- The ring on which a metal diaphragm shuts off precursor vapour.
- It lies in a groove of a steel body; the groove's floor is the datum. Inner post: 7.8 mm diameter. Outer wall: 11.6 mm inside. Both are 1.7 mm high, and the outer wall's top 0.7 mm is folded 0.2 mm inward after fitting.
- Diaphragm: three 0.1 mm plies, rim clamped 2.0 mm above the floor. When shut it should lie 2.0 to 2.3 mm above the floor at the ring.
- A button with a convex face of 55 mm radius presses it down with up to 350 N.
- Gas from vacuum to 10 bar: trimethylaluminium, water, titanium tetrachloride, up to 120 °C. Millions of closings. The valve is baked at 200 °C, open.
- Needed: 3,000 a year.

These vapours at 120 °C rule out ordinary elastomers. PFA resists them, bears the 200 °C bake (it is good for about 260 °C) and is soft enough to seal on bare metal. It is turned from rod.

The outside is 11.68 mm, a grip of 0.08 mm in the groove, with 0.2 mm chamfers at the foot to start it. Above 1 mm the side slopes in by 0.2 mm, so the folded wall lies on a shoulder and holds the ring for good.

The crest stands 2.15 mm high at its outer edge, clear of the steel walls. It runs from 8.0 to 11.08 mm diameter, 46 mm²: 350 / 46 = 7.6 MPa. PFA beds in under that when hot, so the valve's lift should be set after hot cycling.

Across the crest the button's curve rises 0.13 mm. A flat top would bear only at its inner edge, so the crest is dished by 0.08 mm and the load closes the rest.

CAD program (CadQuery, mm):

```python
"""Seat."""

import cadquery as cq

SEAT_ID, SEAT_OD, SEAT_Z, SEAT_H, SEAT_GRIP = 7.8, 11.6, 8, 2.15, 0.08
SEAT_EDGE, SEAT_LEAD, SEAT_DISH = 0.1, 0.2, 0.08  # dished, so that under load all of its top bears
CRIMP_Z = 9.7
CRIMP, CRIMP_H = 0.2, 0.7  # the outer wall's top is pressed in over the seat's shoulder
CREST_ID, CREST_OD = SEAT_ID + 2 * SEAT_EDGE, SEAT_OD + SEAT_GRIP - 2 * (CRIMP + SEAT_EDGE)

d, wall, dish_z = SEAT_OD + SEAT_GRIP, CRIMP_Z - SEAT_Z, SEAT_H - SEAT_DISH

seat = (
    cq.Workplane("XZ")
    .polyline(
        [
            (SEAT_ID / 2 + SEAT_LEAD, 0),
            (d / 2 - SEAT_LEAD, 0),
            (d / 2, SEAT_LEAD),
            (d / 2, wall - CRIMP_H),
            (d / 2 - CRIMP, wall),
            (CREST_OD / 2, SEAT_H),
            (CREST_ID / 2, dish_z),
            (SEAT_ID / 2, dish_z - SEAT_EDGE),
            (SEAT_ID / 2, SEAT_LEAD),
        ]
    )
    .close()
    .revolve(360, (0, 0, 0), (0, 1, 0))
)

result = seat
```
